- One side and half the roof of a lifting arm that houses a rope drive. A mirrored half joins it on the centre plane; that one has an air regulator's five holes in its side, and none for the fitting in its roof.
- Datum: elbow axis and the arm's centre line; x toward the nose.
- Cheeks from the elbow are welded on outside, 60 mm from the centre plane, x ±50.
- Inside: a 144 mm sheave on the centre line, put in from below, and a carriage with rails, 56 mm each side.
- 15 mm pins cross at (1,055, 0) and (975, -62).
- A cylinder's plate closes the rear at x = -180; a rope guide reaches x = 1,136.
- M8 screws, heads 13 mm, pass up through the roof at x ±13, 29 mm off centre, and x ±25, 20 off.
- The carriage's pin must be reachable from the side at x = -6.
- M20 air fitting in the roof: x = 1,096, 28 off centre.
- Bending at the elbow, both halves together: 1.1 kN m.
- 120 a year.

The sheave sets the depth: 72 mm above the centre line plus clearance puts the roof's inside at 76. With 4 mm S235 the arm is 160 deep and 120 wide. Just beyond the cheeks, the open channel has a section modulus of about 47,000 mm³, so 1.1 kN m gives 23 MPa at most. The pins bear straight on these walls.

A channel with 160 mm legs on a 120 mm base is awkward to fold, since the first leg meets the press tool at the second bend. Split along the roof, each half is an angle with a single bend, and a butt weld joins them.

The blank is laser cut with its openings. Two 16 mm wide slots in the roof each pass a pair of screw heads, and a 57 mm hole at the elbow axis gives a socket access to the carriage's pin. Pin holes are 15.05 mm, reamed after welding so that both walls line up.

The part in build123d (millimetres):

```python
"""Near arm half. x is measured from the arm's shoulder, so the brief's datum, the elbow axis, lies at x = 1380; this half is on the side of negative y."""

import math
from collections import namedtuple
from build123d import *

ELBOW_X, REACH = 1380, 2500
CLEAR = {4: 4.5, 5: 5.5, 6: 6.6, 8: 9, 10: 11, 12: 13.5, 20: 22}
BULKHEAD_HOLE = 20.5
ELBOW_FOOT_PCD = 64
ELBOW_FOOT_ANGLES = (38, 66)  # a key reaches these screws between the piston rod and the rails
ACCESS_D = 57
WINDOW_W = 16
ARM_REAR = 1200
ARM_FRONT = 2520
ARM_H = 160
ARM_W = 120
ARM_T = 4
ARM_BEND_R = 5
ARM_NOSE_R = 80
INNER_W, CEILING = ARM_W - 2 * ARM_T, ARM_H / 2 - ARM_T
HOSE_X = 2476
NOSE_ELBOW_Y = 28
VALVE_X = 1500  # main regulator
VALVE_Z = 47
VALVE_SCREW_X = 37
VALVE_OUT = (-14, -9)
VALVE_SENSE = (12, 13)
VALVE_IN = (17, -11)
SHEAVE_PITCH = 130
NOSE_PIN_X, ANCHOR_PIN = REACH - SHEAVE_PITCH / 2, (2355, -62)
PIN_HOLE = 15.05
TOP = (Align.CENTER, Align.CENTER, Align.MAX)
UP = (0, 0, 1)
EAST = (1, 0, 0)
FAR = (0, 1, 0)
NEAR = (0, -1, 0)
Bore = namedtuple("Bore", "at faces d depth thread tapped", defaults=(None, 0))


def polar(radius, angle):
    return radius * math.cos(math.radians(angle)), radius * math.sin(math.radians(angle))


def facing(origin, way, across=None):
    """A place whose z axis points that way."""
    return Location(Plane(origin, x_dir=across or (FAR if way[0] else EAST), z_dir=way))


def drill(bores):
    """Cuts drillings into the part that is being built."""
    for bore in bores:
        with Locations(facing(bore.at, bore.faces)):
            Cylinder(bore.d / 2, bore.depth, align=TOP, mode=Mode.SUBTRACT)
            if bore.thread:
                Cylinder(bore.thread.d / 2, bore.tapped, align=TOP, mode=Mode.SUBTRACT)


FOOT_PAIR = [polar(ELBOW_FOOT_PCD / 2, angle) for angle in ELBOW_FOOT_ANGLES]


def arm_pins(side):
    return [Bore((x, side * ARM_W / 2, z), (0, side, 0), PIN_HOLE, ARM_T) for x, z in ((NOSE_PIN_X, 0), ANCHOR_PIN)]


ARM_PORTS = {
    -1: [Bore((HOSE_X, -NOSE_ELBOW_Y, ARM_H / 2), UP, BULKHEAD_HOLE, ARM_T)],
    1: [*[Bore((VALVE_X + x, ARM_W / 2, VALVE_Z + z), FAR, d, ARM_T) for (x, z), d in ((VALVE_IN, 22), (VALVE_OUT, 22), (VALVE_SENSE, 17))],
        *[Bore((VALVE_X + side * VALVE_SCREW_X, ARM_W / 2, VALVE_Z), FAR, CLEAR[5], ARM_T) for side in (1, -1)]],
}


def roof_windows(side):
    """The foot screws are put in and tightened through these, from inside the arm."""
    with BuildSketch() as sketch:
        for i in (1, -1):
            a, b = (Vector(ELBOW_X + i * x, side * y) for x, y in FOOT_PAIR)
            SlotCenterPoint((a + b) / 2, b, WINDOW_W)
    return sketch.sketch


side = -1

with BuildPart() as part:
    with BuildSketch(Plane.YZ.offset(ARM_REAR)) as section:
        Rectangle(ARM_W, ARM_H)
        fillet(section.vertices().group_by(Axis.Y)[-1], ARM_BEND_R + ARM_T)
        with Locations((0, CEILING)):
            RectangleRounded(INNER_W, 2 * ARM_H, ARM_BEND_R, align=(Align.CENTER, Align.MAX), mode=Mode.SUBTRACT)
    extrude(amount=ARM_FRONT - ARM_REAR)
    split(bisect_by=Plane((0, 0, 0), z_dir=(0, side, 0)))
    fillet(part.edges().filter_by(Axis.Y).group_by(Axis.X)[-1].group_by(Axis.Z)[0], ARM_NOSE_R)
    with Locations(facing((ELBOW_X, 0, 0), NEAR)):
        Cylinder(ACCESS_D / 2, ARM_W, mode=Mode.SUBTRACT)  # reaches the carriage's pin when the hook is up
    extrude(roof_windows(side), amount=ARM_H, dir=UP, mode=Mode.SUBTRACT)
    drill(arm_pins(side) + ARM_PORTS[side])

result = part.part
```
